- Carries a plastic drive sprocket on a gearmotor's short shaft, in a small tracked robot.
- Datum: the track's inner edge, on the shaft's axis; outward is positive.
- Motor: bush face at -2 mm. Shaft 4 mm across, its tip at 8 mm; a flat from -1 mm outward leaves 3.5 mm. An M3 x 6 screw locks on the flat at 4.5 mm.
- Sprocket, inner half: seats at 13 mm, ends at 27 mm. Its bore is 8.1 mm round with flats 6.5 mm apart at 27 mm, both 0.3 mm wider at 13 mm.
- Sprocket, outer half: a floor from 27 to 29.5 mm with a 6.1 mm hole. An M4 x 10 screw with 1.3 mm of washers holds it.
- Loads: 0.3 N m; 27 N sideways at 23 mm.
- The plastic must not carry the screw's preload, which would creep away.
- 6,000 a year, dry rooms.

Everything but the flats and the cross hole is round about one axis, so this is a turned piece, in 6061-T6, with two flats milled after.

The body is 12 mm across. Its shaft bore is 10.5 mm deep and ends 1.5 mm past the shaft's tip, so the shaft never bottoms. The inner end stays 1 mm off the motor's bush.

The nose tapers from 8.3 to 8 mm to follow the sprocket's bore. Its flats are parallel, 6.4 mm apart, and so bear near the outer end. Even if only 5 mm of their length works, 0.3 N m gives about 94 N on half a flat's width, or 8 MPa on average, which a common plastic bears.

A 6 mm pilot ends at 29.45 mm, 0.05 mm short of the floor's outer face. The washer first nips the sprocket, then lands on metal. The M4 thread is 11 mm long, and about 4 mm of solid metal remains between its drilling and the shaft bore.

The model, in FreeCAD:

```python
"""Coupler."""

import FreeCAD as App
import Part
from FreeCAD import Vector

WAIST = 27
FLOOR_T = 2.5
COUPLER_D, COUPLER_FROM, COUPLER_SEAT, NOSE_END = 12, -1, 13, 26.7
PILOT_D, HUB_NIP = 6, 0.05  # the washer nips the hub by this much (11 MPa), then lands on the coupler's pilot
COUPLER_END = WAIST + FLOOR_T - HUB_NIP
NOSE_D = 8
NOSE_FLATS = 6.4
NOSE_DRAFT = 0.3
NOSE_THREAD = 11
NOSE_DRILL = 13.5
SHAFT_BORE_DEPTH, LOCK_SCREW_AT = 10.5, 4.5
SHAFT_D = 4


def half_section(points):
    """A closed (radius, height) outline, to be revolved about Z."""
    corners = [Vector(r, 0, z) for r, z in points]
    return Part.Face(Part.makePolygon(corners + corners[:1]))


def make_coupler():
    """The nose's round sides have the draft of the sprocket's bore; its flats are parallel. The sprocket's screw tightens on its pilot, so the plastic doesn't carry the preload."""
    r, nose, pilot, edge = COUPLER_D / 2, NOSE_D / 2, PILOT_D / 2, 0.3
    bore_end, drill_end = COUPLER_FROM + SHAFT_BORE_DEPTH, COUPLER_END - NOSE_DRILL
    section = half_section([(0, bore_end + 1.2), (SHAFT_D / 2, bore_end), (SHAFT_D / 2, COUPLER_FROM + edge), (SHAFT_D / 2 + edge, COUPLER_FROM), (r - edge, COUPLER_FROM),
                            (r, COUPLER_FROM + edge), (r, COUPLER_SEAT), (nose + NOSE_DRAFT / 2, COUPLER_SEAT), (nose, NOSE_END - edge), (nose - edge, NOSE_END),
                            (pilot, NOSE_END), (pilot, COUPLER_END - edge), (pilot - edge, COUPLER_END), (2, COUPLER_END),
                            (2, COUPLER_END - NOSE_THREAD), (1.65, COUPLER_END - NOSE_THREAD), (1.65, drill_end), (0, drill_end - 1)])
    coupler = section.revolve(Vector(0, 0, 0), Vector(0, 0, 1), 360)
    # Two flats drive the sprocket
    for x in (-r, NOSE_FLATS / 2):
        coupler = coupler.cut(Part.makeBox(r - NOSE_FLATS / 2, COUPLER_D, COUPLER_END, Vector(x, -r, COUPLER_SEAT)))
    # M3 for the screw that bears on the shaft's flat
    coupler = coupler.cut(Part.makeCylinder(1.5, r + 1, Vector(0, 0, LOCK_SCREW_AT), Vector(1, 0, 0)))
    return coupler.removeSplitter()


result = make_coupler()
Part.show(result)
```
